Design the rear housing of a robot's upright screen, 2,000 a year. From the centre of its front plane, with y up and z toward the viewer, it meets a bezel of 172 x 254 mm with 35 mm corners, whose screw bosses end at z = -4 at x = ±73, y = ±84. Its back lies at z = -50 on a steel bracket with M4 threads at x = ±33, y = -100 and -68, and cables enter between them through its 46 x 32 mm window, centred at y = -86. A camera looks up through a 24 mm hole in the top, 19 mm behind the front plane; nothing may rise into its 120 degree view. The housing also carries an emergency stop button with a 16.2 mm panel hole, a 30 mm head standing 27 mm high and 34 mm of contacts behind the panel. It is pressed from behind the screen, mainly downward, by a palm of up to 150 N. No screw may show in front.

The stop button can't stand on top, as it would block the camera, and on a flat back it would be pushed forward, which tips a tall robot. So a hollow pod grows from the back, 64 x 76 mm at its root and 48 mm deep, and the button sits on its sloping upper face. The button's head then ends below the top of the housing. Its axis is 26 mm behind the back, which leaves about 13 mm beside the 30 mm head.

ABS, injection moulded with 3 mm walls, gives housing and pod in one piece, painted silver. The sides taper by 3 degrees and the pod by 8, so both release along z. The camera and button holes lie across that direction and are drilled afterwards.

Four wells run from the back to z = -4. The bezel's screws go in through them from behind, and the front stays plain.

The part in CadQuery (millimetres):

```python
"""Head shell."""

import math
import cadquery as cq

HEAD_W, HEAD_H, HEAD_R = 172, 254, 35
HEAD_BACK = 50
HEAD_T = 3
HEAD_DRAFT = 3
HEAD_SCREW = (73, 84)
NECK_BOLT_X, NECK_BOLT_Y, NECK_WINDOW, NECK_WINDOW_Y = 33, (-100, -68), (46, 32), -86
STOP_Y, STOP_OUT, STOP_HOLE = 56, 26, 16.2  # panel hole of a 16 mm stop button
POD, POD_OUT, POD_DRAFT = (64, 76, 16), 48, 8  # the stop button stands on this pod, so a palm presses down between the wheels
SKY_WINDOW_D, SKY_WINDOW_Z = 24, -19
CLEAR = {3: 3.4, 4: 4.5, 5: 5.5, 6: 6.6}
SIDES = (1, -1)


def slope(degrees):
    return math.tan(math.radians(degrees))


def four(x, y):
    return [(sx * x, sy * y) for sy in (-1, 1) for sx in SIDES]


def facing(point, way):
    """A workplane at the point, with its Z along the way."""
    return cq.Workplane(cq.Plane(origin=point, xDir=(1, 0, 0), normal=way))


def rounded_rect(width, height, radius):
    return cq.Sketch().rect(width, height).vertices().fillet(radius)


def peg(places, root_d, length, draft=0.6):
    """A drafted boss or cored hole, from the current places along their Z."""
    cone = cq.Solid.makeCone(root_d / 2, root_d / 2 - length * slope(draft), length)
    return places.eachpoint(lambda loc: cone.moved(loc), True)


def head_body(inset):
    return (
        cq.Workplane("XY")
        .placeSketch(rounded_rect(HEAD_W - 2 * inset, HEAD_H - 2 * inset, HEAD_R - inset))
        .extrude(inset - HEAD_BACK, taper=HEAD_DRAFT)
        .faces("<Z")
        .edges()
        .fillet(14 - inset)
    )


NECK_BOLTS = [(s * NECK_BOLT_X, y) for y in NECK_BOLT_Y for s in SIDES]
HEAD_WELL_Z = -4  # where the bezel's bosses meet the shell's wells
SKY_WINDOW = facing((0, HEAD_H / 2 + SKY_WINDOW_Z * slope(HEAD_DRAFT), SKY_WINDOW_Z), (0, 1, -slope(HEAD_DRAFT)))


def head_wells(inset):
    places = facing((0, 0, HEAD_WELL_Z - inset), (0, 0, -1)).pushPoints(four(*HEAD_SCREW))
    return peg(places, 11 - 2 * inset, HEAD_BACK, -1)


def stop_pod(inset):
    """Hollow toward the head; the stop button's contacts hang in it"""
    wall = inset * (1 - slope(POD_DRAFT))
    return (
        cq.Workplane("XY", origin=(0, STOP_Y, inset - HEAD_BACK))
        .placeSketch(rounded_rect(POD[0] - 2 * wall, POD[1] - 2 * wall, POD[2] - wall))
        .extrude(-POD_OUT, taper=POD_DRAFT)
        .faces("<Z")
        .edges()
        .fillet(8 - inset)
    )


STOP_SEAT = facing((0, STOP_Y + POD[1] / 2 - STOP_OUT * slope(POD_DRAFT), -HEAD_BACK - STOP_OUT), (0, 1, -slope(POD_DRAFT)))


def head_moulding():
    shell = (
        head_body(0)
        .union(stop_pod(0))
        .cut(stop_pod(HEAD_T))
        .cut(head_body(HEAD_T).cut(head_wells(0)))
        .cut(head_wells(2))
    )
    floor = cq.Workplane("XY", origin=(0, 0, -HEAD_BACK))
    screws = floor.pushPoints(four(*HEAD_SCREW)).circle(CLEAR[3] / 2).extrude(HEAD_BACK)
    bolts = (
        cq.Workplane("XY", origin=(0, 0, -HEAD_BACK))
        .pushPoints(NECK_BOLTS)
        .circle(CLEAR[4] / 2)
        .extrude(HEAD_BACK)
    )
    window = (
        cq.Workplane("XY", origin=(0, NECK_WINDOW_Y, -HEAD_BACK))
        .placeSketch(rounded_rect(NECK_WINDOW[0] - 2, NECK_WINDOW[1] - 2, 7))
        .extrude(HEAD_BACK)
    )
    return shell.cut(screws).cut(bolts).cut(window)


result = (
    head_moulding()
    .cut(SKY_WINDOW.cylinder(4 * HEAD_T, SKY_WINDOW_D / 2))
    .cut(STOP_SEAT.cylinder(4 * HEAD_T, STOP_HOLE / 2))
)
```
